This top holds together a rotary mower's cutting deck, which is a weldment. There is one per machine. Positions are (x rearward, y across) in mm.
- Blades sweep 800 across, about (600, 0).
- Side rims: inner faces at y ±414, then round the blades at radius 414, then straight inward at 25° to x 1055, 489 apart.
- Front band: inner face at radius 777 about (748, 0).
- A belt tray hangs below: outside x 340 to 702, y ±128, walls 4.8 thick. Belts pass up out of it.
- Engine stand: M10 at x 340 and 518, y -183 and 281.
- Belt guard: M6 at x 717, y -120, 46 and 212, undone from above alone.
- A 30 mm exhaust passes at (230, 150).
- Four lift hangers, 6.35 thick and 70 long, at x 273.5 and 723.5, y ±295, must locate themselves.
- Separate ribs carry engine and impact loads.

Since ribs carry the heavy loads, the top mainly closes the deck and holds its pieces in place. One flat sheet of 3.04 mm S235 does that, 1,084 mm long and 828 wide. Laser cutting puts most neighbours' positions into the same piece, so the welders have little to measure.

The outline follows the inner faces of rims and band, which close against its edge. The belt opening is 352 × 246 mm, flush with the inside of the tray, so the sheet rests on the tray's walls and can be welded there.

Each hanger gets two slots of 16.2 × 6.55 mm, 40 mm apart, which fix both its place and its direction. Stand bolts have 11 mm holes. The guard's holes are 8.7 mm, for M6 nuts pressed in from below. The exhaust hole of 40 mm leaves 5 mm all round the pipe's thickest part.

The part in CadQuery (millimetres):

```python
"""Deck top."""

import math
import cadquery as cq

T_BODY = 3.04
T_PLATE = 4.76
T_LINK = 6.35
CLEAR = {3: 3.4, 5: 5.5, 6: 6.6, 8: 9, 10: 11, 12: 13}  # clearance holes
CLINCH_HOLE = {5: 6.4, 6: 8.7, 8: 10.5}
TAB_PLAY = 0.2  # of a tab or tongue in its slot
SIDES = (-1, 1)  # left, right
FRONT_PIVOT = (120, 260)
REAR_PIVOT = (570, 298)
CUT_LOW, CUT_HIGH, CUT_NOW = 20, 150, 130
ARM_L = 160
ARM_Y = 306
ARM_ANGLE = math.degrees(math.asin((CUT_NOW - (CUT_LOW + CUT_HIGH) / 2) / ARM_L))
PIVOT_COLLAR = 3
PIVOT_FLOAT = 3
HANGER_TAB = 16
HANGER_TAB_PITCH = 40
SPINDLE_X = 600
DECK_R = 414
FRONT_R = 780
FRONT_APEX = -32
FRONT_CENTRE = FRONT_APEX + FRONT_R
RIM_SWEEP = 25
TAIL_L = 455
TAIL_HALF = (DECK_R - TAIL_L * math.sin(math.radians(RIM_SWEEP))) / math.cos(math.radians(RIM_SWEEP))
WELL_FROM = 340
WELL_TO = 702
WELL_HALF = 128
STAND_LEFT = -160
STAND_RIGHT = 258
STAND_BOLTS = [(x, y) for x in (340, 518) for y in (STAND_LEFT - 23, STAND_RIGHT + 23)]
EXHAUST_AT = (230, 150)
EXHAUST_HOLE = 40
GUARD_TO = 700
GUARD_BOLTS = [(GUARD_TO + 17, y) for y in (-120, 46, 212)]


def polar(r, angle, centre=(0, 0)):
    return centre[0] + r * math.cos(math.radians(angle)), centre[1] + r * math.sin(math.radians(angle))


PIVOTS = [FRONT_PIVOT, REAR_PIVOT]
ARM_TIPS = [polar(ARM_L, ARM_ANGLE, pivot) for pivot in PIVOTS]
ARM_IN = ARM_Y - T_LINK / 2
LINK_OFF = PIVOT_COLLAR + (PIVOT_FLOAT + T_LINK) / 2  # a link's middle from the arm's face
HANGER_Y = ARM_IN - LINK_OFF
SPINDLE_AT = (SPINDLE_X, 0)

# where the front arc meets the straight sides
FRONT_CORNER = FRONT_CENTRE - math.sqrt((FRONT_R - T_BODY) ** 2 - DECK_R**2)
HANGER_SLOTS = [
    (x + dx, s * HANGER_Y)
    for x, _ in ARM_TIPS
    for s in SIDES
    for dx in (-HANGER_TAB_PITCH / 2, HANGER_TAB_PITCH / 2)
]

well = (
    cq.Workplane("XY")
    .center((WELL_FROM + WELL_TO) / 2, 0)
    .rect(WELL_TO - WELL_FROM - 2 * T_PLATE, 2 * (WELL_HALF - T_PLATE))
    .extrude(T_BODY)
    .edges("|Z")
    .fillet(6)
)

top = (
    cq.Workplane("XY")
    .moveTo(FRONT_CORNER, -DECK_R)
    .lineTo(SPINDLE_X, -DECK_R)
    .threePointArc(
        polar(DECK_R, RIM_SWEEP / 2 - 90, SPINDLE_AT),
        polar(DECK_R, RIM_SWEEP - 90, SPINDLE_AT),
    )
    .lineTo(SPINDLE_X + TAIL_L, -TAIL_HALF)
    .lineTo(SPINDLE_X + TAIL_L, TAIL_HALF)
    .lineTo(*polar(DECK_R, 90 - RIM_SWEEP, SPINDLE_AT))
    .threePointArc(polar(DECK_R, 90 - RIM_SWEEP / 2, SPINDLE_AT), (SPINDLE_X, DECK_R))
    .lineTo(FRONT_CORNER, DECK_R)
    .threePointArc((FRONT_APEX + T_BODY, 0), (FRONT_CORNER, -DECK_R))
    .close()
    .extrude(T_BODY)
    .cut(well)
    .pushPoints(STAND_BOLTS)
    .circle(CLEAR[10] / 2)
    .cutThruAll()
    .pushPoints(GUARD_BOLTS)
    .circle(CLINCH_HOLE[6] / 2)
    .cutThruAll()
    .pushPoints([EXHAUST_AT])
    .circle(EXHAUST_HOLE / 2)
    .cutThruAll()
    .pushPoints(HANGER_SLOTS)
    .rect(HANGER_TAB + TAB_PLAY, T_LINK + TAB_PLAY)
    .cutThruAll()
)

result = top
```
